A gear reducer drives a wheel axle through a jaw coupling. This part carries the reducer, keeps both shafts in line within 0.1 mm and shields the coupling. Datum: the reducer's face, z = 0, with z running outward along the shaft.

- Reducer: 50 mm pilot, 3 mm high; four M5 threads, 10 mm deep, on a 70 mm circle at 45°.
- Coupling: 55 mm across, from z 5 to 63. A set screw at z 15 must be tightened after the reducer is mounted; it may face either side, within 3° of 90° or 270°.
- Wheel side: a steel plate at z 79. Through it comes the axle bearing's 56.97 mm spigot, 14 mm past the plate, and four M6 screws on a 70 mm circle at 0, 90, 180 and 270°, 11 mm past it.

The floor is 45.5 mm below the axis. Peak torque is 64 N m, and reducer and motor weigh 2.8 kg. It sits inside a closed but possibly damp hull. 800 a year.

Alignment decides this part. I turn it from 6061-T6 and bore both pilots in one chucking: 50 mm for the reducer, 4 mm deep, and 57 mm for the bearing's spigot. The 57 mm bore runs on over the coupling and clears it by 1 mm all round. This alloy stands damp without a coat.

Both flanges are 84 mm across, which clears the floor by 3.5 mm. The wheel-side flange is 11 mm thick, so the M6 screws use their whole reach as thread. The reducer's screws pass through 9.5 mm holes in that flange and clamp the 7 mm foot.

Between the flanges the outside narrows to 61 mm, leaving 0.25 mm beside the 8.5 mm screw heads and a 2 mm wall. At 64 N m that wall sees only 64,000 / (2π x 29.5² x 2) = 6 MPa.

Two opposite 10 mm holes at z 15 let a key reach the set screw from either side.

The part in build123d (millimetres):

```python
"""Bell housing. Holds the reducer in line with the axle, and guards the coupling: the reducer's pilot enters at z = 0, the bearing housing's spigot at the other end."""

import math
from build123d import *

CLEAR = {3: 3.4, 4: 4.5, 5: 5.5, 6: 6.6, 8: 9}  # ISO 273 medium clearance holes
SIDES = (-1, 1)
HALF_W = 230
WALL_T = 2  # the hull's wall, which lies outside the steel plate
INSIDE = HALF_W - WALL_T
PLATE_T = 4
HOUSING_PCD = 70
BELL_BORE = 57  # H7: the housing's spigot passes wall and axle plate, and centres the bell
AXLE_Y = 182
STUB_L = 26
FRAME_PILOT = 50
FRAME_PCD = 70
REDUCER_SHOULDER = 5
COUPLING_HUB = 20
COUPLING_GAP = 18
COUPLING_END = AXLE_Y + STUB_L  # each hub is pushed home against the shoulder of its shaft
COUPLING_Y = COUPLING_END - 2 * COUPLING_HUB - COUPLING_GAP
REDUCER_Y = COUPLING_Y - REDUCER_SHOULDER
BELL_L = INSIDE - PLATE_T - REDUCER_Y
BELL_D, BELL_WAIST, BELL_FOOT_T, BELL_FLANGE_T, BELL_PILOT_T = 84, 61, 7, 11, 4
BELL_SCREW_WAY, BELL_KEY_WAY = 9.5, 10  # for the reducer's screws, and for the key of a set screw


def outline(corners):
    """A face through corners (u, v) or (u, v, radius)."""
    with BuildSketch(mode=Mode.PRIVATE) as face:
        points = [c[:2] for c in corners]
        turning = sum(a[0] * b[1] - a[1] * b[0] for a, b in zip(points, points[1:] + points[:1]))
        Polygon(*(points if turning > 0 else points[::-1]), align=None)
        for u, v, radius in (c for c in corners if len(c) == 3):
            fillet(face.vertices().sort_by_distance((u, v, 0))[0], radius)
    return face.sketch


def ring(diameter, count=4, first=45):
    """The places on a bolt circle."""
    return [(diameter / 2 * math.cos(a), diameter / 2 * math.sin(a)) for a in (math.radians(first + 360 * k / count) for k in range(count))]


HOUSING_SCREWS = ring(HOUSING_PCD, 4, 0)
BELL_OUTSIDE = [(BELL_D / 2 - 0.5, 0), (BELL_D / 2, 0.5), (BELL_D / 2, BELL_FOOT_T), (BELL_WAIST / 2, BELL_FOOT_T), (BELL_WAIST / 2, BELL_L - BELL_FLANGE_T), (BELL_D / 2, BELL_L - BELL_FLANGE_T),
                (BELL_D / 2, BELL_L - 0.5), (BELL_D / 2 - 0.5, BELL_L)]
BELL_INSIDE = [(BELL_BORE / 2 + 0.8, BELL_L), (BELL_BORE / 2, BELL_L - 0.8), (BELL_BORE / 2, BELL_PILOT_T), (FRAME_PILOT / 2, BELL_PILOT_T), (FRAME_PILOT / 2, 0.5), (FRAME_PILOT / 2 + 0.5, 0)]
BELL_KEY_WAYS = [Location((0, side * BELL_WAIST / 2, REDUCER_SHOULDER + COUPLING_HUB / 2), (-90 * side, 0, 0)) for side in SIDES]

with BuildPart() as bell:
    with BuildSketch(Plane.XZ):
        add(outline(BELL_OUTSIDE + BELL_INSIDE))
    revolve(axis=Axis.Z)
    with Locations(Pos(Z=BELL_L)):
        with Locations(*ring(FRAME_PCD)):
            CounterBoreHole(CLEAR[5] / 2, BELL_SCREW_WAY / 2, BELL_FLANGE_T + 1)
        with Locations(*HOUSING_SCREWS):
            Hole(6 / 2, BELL_FLANGE_T)  # M6
    with Locations(*BELL_KEY_WAYS):
        Hole(BELL_KEY_WAY / 2, 5)

result = bell.part
```
